A 1.6 kg toy robot rolls on four driven wheels, two in each boot, and needs tyres that grip smooth floors.

The wheel's axis is 16 mm above the floor. Its rim is 26 mm in diameter and 10 wide. A ring 0.5 mm high stands on the rim from 4.5 to 6.5 mm, measured from its inner side. The wheel looks out through a window in the sole, 12 mm wide, which starts 1 mm inside the rim's inner side. The window is 25 mm long and the sole's underside is 2.5 mm above the floor.

Each tyre passes up to 3.8 N of thrust. The robot also turns on the spot, which drags the tyres sideways, and they must not come off. Yearly quantity: 240,000.

Grip and a stretch fit without glue ask for something rubbery, and 240,000 a year asks for a short cycle. TPE does both: it is injection moulded like the hard parts and needs no curing.

The outside is moulded to 32 mm, twice the axle's height. The bore is 25.3 mm, so the tyre is stretched nearly 3% on the 26 mm rim and grips it all round. The stretch brings the outside to about 32.6 mm, so the axle rides up to 0.3 mm higher; the window has room for that.

Sideways drag would walk a plain band off. A groove in the bore, 2.2 mm wide and 0.5 deep, drops over the wheel's ring and holds it. In a soft material it strips off the core without a moving tool part.

The tyre is 9 mm wide. Fitted flush with the rim's outer side, it has 1 mm to the window's outer edge and 2 mm to the inner one. The tread's edges are rounded by 1.2 mm, so that they do not catch as the robot turns.

The part in CadQuery (millimetres):

```python
"""Tyre. Stretched over the wheel, whose ring keeps it from walking off.
Its axis is Z; z = 0 is its inner edge, which lies 1 mm outward of the rim's inner side."""

import cadquery as cq

PLAY = 0.2
AXLE_Z = 16
WHEEL_WIDE = 10
TYRE_BORE = 25.3
TYRE_RING = (4.5, 6.5, 0.5)  # on the rim, in a groove of the tyre: from, to, high

start, end, high = TYRE_RING
tyre = (
    cq.Workplane("XY")
    .circle(AXLE_Z)
    .circle(TYRE_BORE / 2)
    .extrude(WHEEL_WIDE - 1)
    .edges("%CIRCLE")
    .edges(cq.selectors.RadiusNthSelector(-1))
    .fillet(1.2)
)
groove = (
    cq.Workplane("XY", origin=(0, 0, start - 1 - PLAY / 2))
    .circle(TYRE_BORE / 2 + high)
    .extrude(end - start + PLAY)
)

result = tyre.cut(groove)
```
